Small pinion wanted for three places in a toy-system robot: one in the lift drive and two in the air compressor's. In each it meshes with a 24-tooth gear, module 1, 20° pressure angle, on an axle 16 mm away. That gear's teeth are 0.8 mm high above the pitch line and 1.05 mm deep below it, and at least 3.8 mm wide.

The pinion sits on a 4.8 mm cross axle with 1.8 mm arms, has to turn with it, and takes up 8 mm of its length between neighbours. The motor gives 0.02 N m for long spells and 0.06 N m when stalled, at up to 220 rpm. It runs dry indoors. Three a year.

At 16 mm centres against 24 teeth, the pinion must have 8. I print it in resin, which forms teeth this small cleanly, and three gears don't justify a cutter.

The teeth match the mate's short form. With a 0.8 mm addendum the tip land is about 0.7 mm wide; a full 1 mm would thin it to under 0.4 mm. The tip clears the mate's root by 0.25 mm.

A stalled motor puts 0.06 / 0.004 = 15 N on a tooth. The root is 1.14 mm thick and 3.8 mm wide, so a load at the tip, 1.85 mm up, gives about 34 MPa. Lasting torque gives a third of that.

The hub is 7.8 mm long, just under the 8 mm space, and its cross hole grips the axle over that whole length. Only about 0.5 mm of wall remains at the tips of the cross, so the hub stays as thick as the tooth roots allow.

The part in build123d (millimetres):

```python
"""Gear 8."""

import math
from functools import cache
from build123d import *

PITCH = 8
PLAY = 0.2  # an element is this much short of its pitches
THICK = PITCH - PLAY
HOLE_D = 4.9
SLEEVE_D = 6.8  # the wall round a pin hole
RECESS_D = 6.2
CROSS_D = 4.75  # a cross hole grips the axle's four tips
CROSS_ARM = 1.82
PRESSURE_ANGLE = 20
ADDENDUM = 0.8
DEDENDUM = 1.05
BACKLASH = 0.14  # off each wheel's teeth, in modules
GEAR_FACE = 3.8
GEAR_WEB = 1.6
GEAR_RIM = 1.6


def polar(r, degrees):
    return r * math.cos(math.radians(degrees)), r * math.sin(math.radians(degrees))


@cache
def cross(across=CROSS_D, arm=CROSS_ARM):
    """The section of a cross hole or a cross axle."""
    with BuildSketch() as section:
        Rectangle(PITCH, arm)
        Rectangle(arm, PITCH)
        Circle(across / 2, mode=Mode.INTERSECT)
    return section.sketch


def flank(teeth, module, tip, root, backlash):
    """One involute flank from root to tip: (radius, degrees from the middle of the tooth)."""
    pitch_r = module * teeth / 2
    base_r = pitch_r * math.cos(math.radians(PRESSURE_ANGLE))
    involute = lambda r: math.tan(a := math.acos(min(base_r / r, 1))) - a
    start = max(base_r, root)
    radii = [root] * (root < start) + [start, (start + tip) / 2, tip]
    return [(r, math.degrees((math.pi / 2 - backlash) / teeth + involute(pitch_r) - involute(r))) for r in radii]


@cache
def toothed(teeth, module=1, addendum=ADDENDUM, dedendum=DEDENDUM, backlash=BACKLASH):
    """The outline of a spur gear with a tooth on +X."""
    side = flank(teeth, module, module * (teeth / 2 + addendum), module * (teeth / 2 - dedendum), backlash)
    edges, step = [], 360 / teeth
    for k in range(teeth):
        rising, falling = ([polar(r, k * step + way * a) for r, a in side] for way in (-1, 1))
        for points in (rising, falling):
            edges.append(Edge.make_three_point_arc(*points[-3:]))
            edges += [Edge.make_line(*points[:2])] * (len(points) > 3)
        edges.append(Edge.make_line(rising[-1], falling[-1]))
        edges.append(Edge.make_line(falling[0], polar(side[0][0], (k + 1) * step - side[0][1])))
    with BuildSketch() as outline:
        make_face(edges)
    return outline.sketch


@cache
def spur_gear(teeth, pin_holes=(), cross_holes=()):
    """A gear with a cross hole in a hub one pitch long; if pin_holes are given, it has a thin web with sleeves round them."""
    with BuildPart() as part:
        extrude(toothed(teeth), amount=GEAR_FACE / 2, both=True)
        if pin_holes:
            with BuildSketch(Plane.XY.offset(GEAR_WEB / 2), Plane.XY.offset(-GEAR_FACE / 2)):
                Circle(teeth / 2 - DEDENDUM - GEAR_RIM)
                with Locations(*pin_holes):
                    Circle(SLEEVE_D / 2, mode=Mode.SUBTRACT)
            extrude(amount=(GEAR_FACE - GEAR_WEB) / 2, mode=Mode.SUBTRACT)
        Cylinder(min(RECESS_D / 2, teeth / 2 - DEDENDUM - PLAY / 4), THICK)
        if pin_holes:
            with Locations(*pin_holes):
                Cylinder(HOLE_D / 2, THICK, mode=Mode.SUBTRACT)
        with BuildSketch(), Locations((0, 0), *cross_holes):
            add(cross())
        extrude(amount=THICK, both=True, mode=Mode.SUBTRACT)
    return part.part


result = spur_gear(8)
```
